A soft pad covers a top corner of a pool robot's shell, where it knocks against steps and walls. Datum: the shell's centre on its flat top, x forward, y to the left.

- The shell is 3 mm thick there, with two 6 mm holes for the pad at (42, -173) and (80, -171).
- A 12 mm vent at (72, -148) lets air out of the shell as it floods. The pad covers it but must not plug it.
- The flat top ends at x = 113 and y = -184, with a 42 mm radius at the corner between them, and rounds off beyond. The pad may overhang by 10 mm.
- Stay outside a radius of 102 mm, where the outlet rises.
- It is fitted by hand from above, with no loose fasteners.
- Sun, chlorine and salt.
- 12,000 a year.

Knocks, sun and chlorine together point to EPDM, pressed in a shut mould that parts at the pad's base. Rubber also lets me mould the fastening on. Two 6 mm studs pass through the shell and end in barbs 7.5 mm across, which squeeze through the holes and spread behind the 3 mm wall. The barbs strip out of the mould in the same way.

The pad stands 11 mm high and leans in toward its crown, with a rounded top edge and three shallow grooves across it. Underneath it is hollow, 4 mm deep, so the vent opens into free space. But with a rim that lies flat on the shell all round, no gap leads out of the hollow: soft rubber on smooth plastic can seal, and then the pad plugs the vent. So the side of the rim toward the outlet has three notches, each 10 mm wide and 4 mm high like the hollow; together they open 119 mm2, against the vent's 113 mm2. They lie under the grooves, with 3 mm of rubber above them, so that the ridges between the grooves still stand on the rim. How quickly the air then leaves is to be tested. Inside the hollow each stud has a 10 mm root that ties it to the top of the pad, so a pull on the pad reaches the barb directly.

CAD program (CadQuery, mm):

```python
"""Right pad."""

import math
import cadquery as cq

DRAFT = 1.0
FINE_DRAFT = 0.6
WALL = 3.0
PAD_BASE = [(21, 190, 3), (105, 190, 38), (120, 117, 3), (38, 129, 10)]
PAD_CROWN = [(25, 188, 4), (94, 188, 32), (103, 123, 5), (43, 133, 9)]
PAD_H, PAD_GROOVES, PAD_GROOVE_R = 11, (56, 73, 90), 8
PAD_ROWS = [(0, 0, 0), (4, 0.3, 0), (8, 0.65, 0), (10, 0.85, 0.7), (PAD_H, 1, 2.5)]  # height, share of the way to the crown, inset
PAD_STUDS = [(42, 173), (80, 171)]
STUD_D = 6


def lean(height, degrees=DRAFT):
    return abs(height) * math.tan(math.radians(degrees))


def between(a, b, share):
    return a + (b - a) * share


def outline(points, z=0.0, grow=0.0):
    """The wire within corners (x, y, radius), offset outward by grow."""
    if sum(a[0] * b[1] - b[0] * a[1] for a, b in zip(points, points[1:] + points[:1])) < 0:
        points = points[::-1]
    spots, corners = [cq.Vector(p[0], p[1], z) for p in points], []
    for k, point in enumerate(points):
        a = (spots[k] - spots[k - 1]).normalized()
        b = (spots[(k + 1) % len(spots)] - spots[k]).normalized()
        turn = math.atan2(a.cross(b).z, a.dot(b))
        tip = spots[k] + cq.Vector(a.y + b.y, -a.x - b.x, 0) * (grow / (1 + a.dot(b)))
        radius = max(point[2] + grow * math.copysign(1, turn), 0.3)
        reach = radius * math.tan(abs(turn) / 2)
        corners.append((tip - a * reach, a, tip + b * reach))
    edges = []
    for (start, way, end), following in zip(corners, corners[1:] + corners[:1]):
        edges.append(cq.Edge.makeTangentArc(start, way, end))
        edges.append(cq.Edge.makeLine(end, following[0]))
    return cq.Wire.assembleEdges(edges)


def lofted(wires, ruled=False):
    return cq.Workplane(obj=cq.Solid.makeLoft(wires, ruled))


def drafted(points, z0, z1, draft=DRAFT, grow=0.0):
    """An outline drawn from z0 to z1, narrowing by its draft."""
    return lofted([outline(points, z0, grow), outline(points, z1, grow - lean(z1 - z0, draft))], ruled=True)


def make_stud():
    """A barbed stud with a flared root."""
    barb_r = STUD_D / 2 + 0.75
    return (
        cq.Workplane("XZ")
        .polyline([
            (0, -WALL - 4),
            (barb_r - lean(4, 25), -WALL - 4),
            (barb_r, -WALL),
            (STUD_D / 2, -WALL),
            (STUD_D / 2, 0),
            (5, 0),
            (5 + lean(4.5, 5), 4.5),
            (0, 4.5),
        ])
        .close()
        .revolve(360, (0, 0, 0), (0, 1, 0))
    )


def make_left_pad():
    flap = lofted([
        outline([[between(u, v, share) for u, v in zip(a, b)] for a, b in zip(PAD_BASE, PAD_CROWN)], z, -inset)
        for z, share, inset in PAD_ROWS
    ])
    grooves = (
        cq.Workplane("XY", origin=(0, 150, PAD_H + PAD_GROOVE_R - 2.6))
        .transformed(rotate=(92.6, 0, 0))
        .pushPoints([(x, 0) for x in PAD_GROOVES])
        .circle(PAD_GROOVE_R)
        .extrude(50, both=True)
    )
    flap = flap.cut(grooves)
    flap = flap.cut(drafted([(32, 182, 3), (96, 182, 28), (104, 131, 3), (44, 138, 5)], 0, 4, 10))
    # notches through the rim let the vent's air out of the hollow
    notches = (
        cq.Workplane("XY")
        .pushPoints([(x, 127) for x in PAD_GROOVES])
        .rect(10, 24)
        .extrude(4, taper=DRAFT)
    )
    flap = flap.cut(notches)
    for x, y in PAD_STUDS:  # barbed studs through the shell
        flap = flap.union(make_stud().translate((x, y, 0)))
    return flap


def make_right_pad():
    return make_left_pad().mirror("XZ")


result = make_right_pad()
```
